This ring frames the lens of a toy drone's camera, as a bright accent on a black nose, and protects the glass from thumbs. Taking the housing's front face as zero, the housing is 10.8 mm across with an 8.8 mm bore, 3.2 mm deep; inside it the 5.5 mm lens barrel ends 0.05 mm below zero, and its domed glass, 3.4 mm wide, stands 0.55 mm proud. The housing swings close past the walls of its recess, so nothing may stand out beyond 10.8 mm, and a push of 20 N on the face must go into the housing and not the lens. The yearly number is 100,000.

The push decides the seat. A 10.6 mm rim rests on the housing's front face outside the 8.8 mm bore, about 27 mm², so 20 N gives 0.7 MPa there. The barrel stays unloaded only as long as the lip round the hole keeps clear of it. The rim also stays inside the housing's outline when the camera swings.

The face is 1.1 mm thick, twice the height of the glass, which therefore lies 0.55 mm below it. A 4.4 mm hole clears the dome and hides the barrel's edge. Level with the rim's seat, the lip that hides it would lie only 0.05 mm above the barrel, less than a moulded housing and a bought lens can vary, and a push could reach the lens. So the lip's underside is cut back by 0.3 mm inside the spigot; that leaves a gap of 0.35 mm and a lip 0.8 mm thick.

Behind the rim an 8.6 mm spigot, 1.4 mm long, enters the bore for gluing. It is hollow, with 0.3 mm of clearance round the barrel. I mould the ring in ABS, spray the face silver and leave the spigot bare for the glue. The outer edge has a 0.4 mm radius, and a shallow groove runs round the face.

The part in build123d (millimetres):

```python
"""Bezel. Its face looks along +z; the spigot enters the camera's housing (CARRIER below), whose front face is z = 0."""

from build123d import *

CARRIER_R = 5.4
CARRIER_WALL = 1
BEZEL_R, BEZEL_THICK, LENS_HOLE = 5.3, 1.1, 4.4
LIP_RELIEF = 0.3  # the lip's underside is cut back, to keep a push off the lens barrel

spigot, hole = CARRIER_R - CARRIER_WALL - 0.1, LENS_HOLE / 2
with BuildPart() as bezel:
    with BuildSketch(Plane.XZ) as outline:
        Polygon((hole, LIP_RELIEF), (spigot - 1.25, LIP_RELIEF), (spigot - 1.2, -1.4), (spigot - 0.2, -1.4), (spigot, -1.1), (spigot, 0), (BEZEL_R, 0), (BEZEL_R - 0.05, BEZEL_THICK), (4.2, BEZEL_THICK),
                (3.6, BEZEL_THICK - 0.1), (3, BEZEL_THICK), (hole + 0.3, BEZEL_THICK), (hole, BEZEL_THICK - 0.3), align=None)
        fillet(outline.vertices().sort_by_distance((BEZEL_R, BEZEL_THICK, 0))[0], 0.4)
    revolve(axis=Axis.Z)

result = bezel.part
```
